Upper housing of a child's two-handed remote. Datum: middle of its back, z up, keys toward −y (mm).

- Base: seam at z 10; outline 50 wide, long sides 87, ends bowed to 105, corners R9.
- Base screws, 1.7 x 5, come through 1.2 floors at (±44.5, ±12), z 12. Cups above them: 3.9 across, 0.8 deep.
- Two levers pivot at z 20.65: at (−17, 5.5) about y, at (29.5, 5.5) about x. Trunnions 3 across, 14.8 long; rocker 8.8 wide, 10 radius, crown 6 above the axis. Swing ±21.8°, 26° when forced.
- Posts of the base stand under the trunnions, tops at z 19.05. Levers enter from inside. Their stems, 3.8 x 6, rise through the housing to z 33.65; paddles are then glued on from outside, undersides at z 28.15.
- Keys, 8.4 x 6.2, at x −26, −14.2, −2.4 and 9.4, y −16; their flanges stop at z 21.5.
- Lamp: 3 mm, at (3.5, 6.5).
- White, 200,000 a year.

The housing is injection-moulded ABS with a 1.5 mm wall and 2° of draft. Its flat face lies at z 23, which puts the inside at z 21.5, where the keys' flanges stop. The outer edge is rounded to 4.5 mm for the hands.

The levers' forks are the hard part. A trunnion with its play reaches z 22.25, so a flat face would leave only 0.75 mm above it. A mound over each lever, 29 x 15.4 mm and 3 mm high, gives the forks their material.

The mounds are hollow, with a 1.5 mm wall. Solid, they would have 3.1 mm of plastic beside each rocker's slot, twice the wall, which would sink and cool slowly. The forks are 1.5 mm thick too and stand under the mounds' long sides, where each end of a trunnion bears on 1.2 mm. Those long sides are up to 3 mm high and have the 2° of draft; straight, they would scuff as the mould opens.

The forks are slots 3.2 mm wide, open downward. The levers drop in while the housing lies on its face, in a nest with room for the stems, which stand 7.65 mm above the mounds. The base's posts then close the slots. No pins or clips are needed. The slot for each rocker leaves 0.2 mm at its ends and 0.2 mm beside it.

Key openings have 0.1 mm a side. Four 3.7 mm bosses reach down to z 12, enter the base's cups and take the screws. Their holes run up to z 21.5, the inside of the wall; ended at z 20, they would leave 3 mm of plastic under the face, which would sink there too.

The part in FreeCAD (millimetres):

```python
"""Remote top."""

import math
import FreeCAD as App
import Part
from FreeCAD import Vector

DRAFT = 0.6
LEAD = 0.3  # lead-in at a cored hole's mouth, unless another is given
FIT = 0.1  # play a side between mouldings
PILOT_D = 1.35
BOSS_D = 3.7
BOARD = 1.0
LENS_D = 3
REMOTE_L, REMOTE_W, REMOTE_H, REMOTE_SIDE, REMOTE_CORNER, REMOTE_EDGE = 105, 50, 23, 87, 9, 4.5
REMOTE_WALL, REMOTE_SPLIT, REMOTE_DRAFT = 1.5, 10, 2
LEVERS = {"steering": (-17, 5.5, 0), "throttle": (29.5, 5.5, 90)}  # x, y, and how it is turned
MOUND, MOUND_RISE, LEVER_R, LEVER_W, LEVER_CROWN = (29, 15.4), 3, 10, 9, 6
KEY = (8.4, 6.2)
KEYS = [(-26 + 11.8 * k, -16) for k in range(4)]
INDICATOR = (3.5, 6.5)
REMOTE_SCREWS = [(x, y, 12) for x in (-44.5, 44.5) for y in (-12, 12)]
REMOTE_BOARD_Z = 13.5
PUSH_H = 3.7
PUSH_TRAVEL = 1.3
TRUNNION_D = 3
NUB_R = 1.15
PLUNGER_Z = REMOTE_BOARD_Z + BOARD + PUSH_H + PUSH_TRAVEL
PIVOT_Z = PLUNGER_Z + NUB_R
UP = Vector(0, 0, 1)
DOWN = Vector(0, 0, -1)
LEVER_PLACES = [App.Placement(Vector(x, y, PIVOT_Z), App.Rotation(UP, turn)) for x, y, turn in LEVERS.values()]
SLOPE = math.tan(math.radians(DRAFT))


def placed(shape, place):
    return shape.transformed(place.toMatrix())


def post(x, y, root, tip, d):
    """A round post, d across at its tip and drafted toward its root."""
    height = abs(tip - root)
    return Part.makeCone(d / 2 + height * SLOPE, d / 2, height, Vector(x, y, root), UP if tip > root else DOWN)


def rectangle(x, y, z, length, width):
    """A rectangular wire, centred on x, y."""
    a, b = length / 2, width / 2
    corners = [(-a, -b), (a, -b), (a, b), (-a, b), (-a, -b)]
    return Part.makePolygon([Vector(x + i, y + j, z) for i, j in corners])


def rib(x0, x1, y0, y1, root, tip):
    """A rib with this outline at its tip, drafted toward its root."""
    grow = 2 * abs(tip - root) * SLOPE
    x, y = (x0 + x1) / 2, (y0 + y1) / 2
    length, width = abs(x1 - x0), abs(y1 - y0)
    foot = rectangle(x, y, root, length + grow, width + grow)
    return Part.makeLoft([foot, rectangle(x, y, tip, length, width)], True, True)


def cored(at, way, d, depth, lead=LEAD):
    """A drafted hole, d across at its far end, with a lead-in at its mouth."""
    mouth = d / 2 + depth * SLOPE
    hole = Part.makeCone(mouth, d / 2, depth, at, way)
    return hole.fuse(Part.makeCone(mouth + lead, mouth - 0.05, lead + 0.05, at, way))


def mound_arch(inset=0):
    """A thick bar along a lever's trunnions, whose top is the mound's; with an inset, the top of the hollow in it."""
    radius = (MOUND[0] ** 2 / 4 + MOUND_RISE ** 2) / MOUND_RISE / 2
    at = Vector(0, -MOUND[1], REMOTE_H - PIVOT_Z + MOUND_RISE - radius)
    return Part.makeCylinder(radius - inset, 2 * MOUND[1], at, Vector(0, 1, 0))


def remote_plan(z, inset):
    """The remote's outline at height z, moved in by inset: bowed ends, straight sides and round corners."""
    bow = REMOTE_L / 2 - REMOTE_SIDE / 2
    end_r = ((REMOTE_W / 2) ** 2 + bow ** 2) / (2 * bow)
    end_x = REMOTE_L / 2 - end_r
    corner_y = REMOTE_W / 2 - REMOTE_CORNER
    reach = math.sqrt((end_r - REMOTE_CORNER) ** 2 - corner_y ** 2)
    corner_x = end_x + reach
    a = math.degrees(math.atan2(corner_y, reach))
    side_y = REMOTE_W / 2 - inset

    def arc(x, y, r, start, stop):
        return Part.makeCircle(r - inset, Vector(x, y, z), UP, start, stop)

    return Part.Wire([
        arc(end_x, 0, end_r, -a, a),
        arc(corner_x, corner_y, REMOTE_CORNER, a, 90),
        Part.makeLine(Vector(corner_x, side_y, z), Vector(-corner_x, side_y, z)),
        arc(-corner_x, corner_y, REMOTE_CORNER, 90, 180 - a),
        arc(-end_x, 0, end_r, 180 - a, 180 + a),
        arc(-corner_x, -corner_y, REMOTE_CORNER, 180 + a, 270),
        Part.makeLine(Vector(-corner_x, -side_y, z), Vector(corner_x, -side_y, z)),
        arc(corner_x, -corner_y, REMOTE_CORNER, 270, 360 - a),
    ])


def remote_half(inset=0):
    """The outside of the remote from its seam to its top; with an inset, the room in it."""
    top = REMOTE_H - inset
    lean = (top - REMOTE_SPLIT) * math.tan(math.radians(REMOTE_DRAFT))
    half = Part.makeLoft([remote_plan(REMOTE_SPLIT, inset), remote_plan(top, inset + lean)], True, True)
    rim = [e for e in half.Edges if e.CenterOfMass.z > top - 0.01]
    return half.makeFillet(REMOTE_EDGE - inset, rim)


def key_hole(x, y, z, height):
    length, width = KEY[0] + 2 * FIT, KEY[1] + 2 * FIT
    hole = Part.makeBox(length, width, height, Vector(x - length / 2, y - width / 2, z))
    upright = [e for e in hole.Edges if e.BoundBox.ZLength > height / 2]
    return hole.makeFillet(1.3, upright)


def remote_top_room():
    """The room in the upper half, with the openings and the forks that the levers rock in."""
    inner, fork, side = REMOTE_H - REMOTE_WALL, TRUNNION_D / 2 + FIT, MOUND[1] / 2 - 0.1 - REMOTE_WALL
    # the hollow in each mound also cuts the forks' cheeks to the wall's thickness
    hollow = mound_arch(REMOTE_WALL).common(rib(-MOUND[0] / 2, MOUND[0] / 2, -side, side, -2, LEVER_CROWN)).Solids[0]
    opening = rib(-LEVER_R - 0.2, LEVER_R + 0.2, -LEVER_W / 2 - FIT, LEVER_W / 2 + FIT, -3, LEVER_CROWN)
    cheeks = [rib(-4, 4, s * LEVER_W / 2, s * (MOUND[1] / 2 - 0.1), inner - PIVOT_Z + 0.5, -1.2) for s in (-1, 1)]
    y = -MOUND[1] / 2
    left, right = Vector(-fork, y, 0), Vector(fork, y, 0)
    notch = Part.Face(Part.Wire([
        Part.Arc(left, Vector(0, y, fork), right).toShape(),
        Part.makeLine(right, Vector(fork, y, -3)),
        Part.makeLine(Vector(fork, y, -3), Vector(-fork, y, -3)),
        Part.makeLine(Vector(-fork, y, -3), left),
    ])).extrude(Vector(0, MOUND[1], 0))

    room = remote_half(REMOTE_WALL)
    # the room's ceiling ends the screws' holes, at z 21.5
    posts = [post(x, y, REMOTE_H, z, BOSS_D).cut(cored(Vector(x, y, z), UP, PILOT_D - 0.09, 10, 0.2)) for x, y, z in REMOTE_SCREWS]
    room = room.cut(posts)
    room = room.cut([placed(cheek, place) for place in LEVER_PLACES for cheek in cheeks])
    cuts = [placed(cut, place) for place in LEVER_PLACES for cut in (hollow, opening, notch)]
    cuts += [key_hole(x, y, inner - 1, REMOTE_WALL + 1) for x, y in KEYS]
    cuts.append(Part.makeCylinder(LENS_D / 2 + FIT, REMOTE_WALL + 1, Vector(INDICATOR[0], INDICATOR[1], inner - 1)))
    return room.multiFuse(cuts).removeSplitter()


def remote_top_outside():
    # the mounds' long sides are drafted as the housing is
    root, height = REMOTE_H - PIVOT_Z, MOUND_RISE + 1
    shrink = 2 * height * math.tan(math.radians(REMOTE_DRAFT))
    foot = rectangle(0, 0, root, MOUND[0] + 2, MOUND[1])
    crown = rectangle(0, 0, root + height, MOUND[0] + 2 - shrink, MOUND[1] - shrink)
    mound = mound_arch().common(Part.makeLoft([foot, crown], True, True)).Solids[0]
    return remote_half().multiFuse([placed(mound, place) for place in LEVER_PLACES]).removeSplitter()


top = remote_top_outside().cut(remote_top_room()).removeSplitter()

result = top
Part.show(result)
```
